- The pin on which a toggle clamp's arm turns in its base. It also holds the arm's two plates together for good.
- Turns in a hardened bush, 6 mm long with a bore of 5.98 mm once pressed, flush in a base 6 mm wide.
- Arm plates: 3 mm thick, one on each side of the base, with 5 mm reamed holes. They must turn with the pin and never pinch the base; strip and pin together may scatter by 0.24 mm.
- Outside each plate a handle passes over. It leaves 2.9 mm of height and 8 mm of width, narrowing toward the top.
- Radial load 3.8 kN, shared by the plates.
- Coolant mist, greased bush. 20,000 a year.

A plain rivet would squeeze the plates onto the base as it is set. This one has shoulders 6.3 mm apart, so the plates clamp against the pin and keep 0.3 mm of float over the base, more than the scatter.

Between the shoulders runs a 5.94 mm journal, with 0.04 mm of play in the bush. The 5 mm tenons are solid through the plates: 1,900 N on 19.6 mm² is 97 MPa in shear.

Beyond the plates the ends are hollow, 3.9 mm inside, and are rolled over into heads 7.8 mm across and 2 mm high. Their rounded rims fit under the passing handle. A hollow end rolls with less force than a solid one, which spares the bush and the plates.

The blank is cold formed in 420 stainless, which resists the mist and can be hardened. The journal is induction hardened and ground; the ends stay soft so that they roll without cracking.

CAD program (build123d, mm):

```python
"""Short rivet."""

from build123d import *

T = 3
ARM_PLAY = 0.15
ARM_IN = T + ARM_PLAY
BUSH_BORE = 6
JOURNAL_D = BUSH_BORE - 0.06  # greased; the bore closes by 0.02 when the bush is pressed in
TENON_D, ROOT_R = 5, 0.1  # setting swells the tenon tight in its reamed hole
HEAD_D, HEAD_H, CURL_WALL, CURL_LIP = 7.8, 2, 0.55, 0.4  # the tenon's hollow end, rolled over onto the plate; it thins toward its lip
CURL_R, CURL_FOOT_R, CURL_IN_R = 0.9, 0.7, 0.4
RECESS_D, RECESS_R = TENON_D - 2 * CURL_WALL, 0.5  # its floor lies as deep as the plate's face


def rounded(corners):
    """The face inside corners (x, y, radius)."""
    with BuildSketch() as sketch:
        with BuildLine():
            FilletPolyline([c[:2] for c in corners], radius=[c[2] for c in corners], close=True)
        make_face()
    return sketch.sketch


def both_ends(corners):
    """Half the section of a pin whose two ends are alike."""
    return rounded([*[(r, -z, edge) for r, z, edge in reversed(corners)], *corners])


def make_pin(shoulder, end):
    with BuildPart() as pin:
        with BuildSketch(Plane.XZ):
            add(both_ends([(JOURNAL_D / 2, shoulder, 0), (TENON_D / 2, shoulder, ROOT_R), *end]))
        revolve(axis=Axis.Z)
    return pin.part


shoulder = ARM_IN

face, top, rim, lip = shoulder + T, shoulder + T + HEAD_H, HEAD_D / 2, TENON_D / 2 + CURL_LIP
inside = [(TENON_D / 2, top - CURL_WALL, CURL_IN_R), (rim - CURL_LIP, top - CURL_WALL, CURL_IN_R),
          (rim - CURL_LIP, face + CURL_LIP, CURL_IN_R), (lip, face + CURL_LIP, 0)]
outside = [(lip, face, 0), (rim, face, CURL_FOOT_R), (rim, top, CURL_R), (RECESS_D / 2, top, CURL_R)]

result = make_pin(shoulder, [*inside, *outside, (RECESS_D / 2, face, RECESS_R), (0, face, 0)])
```
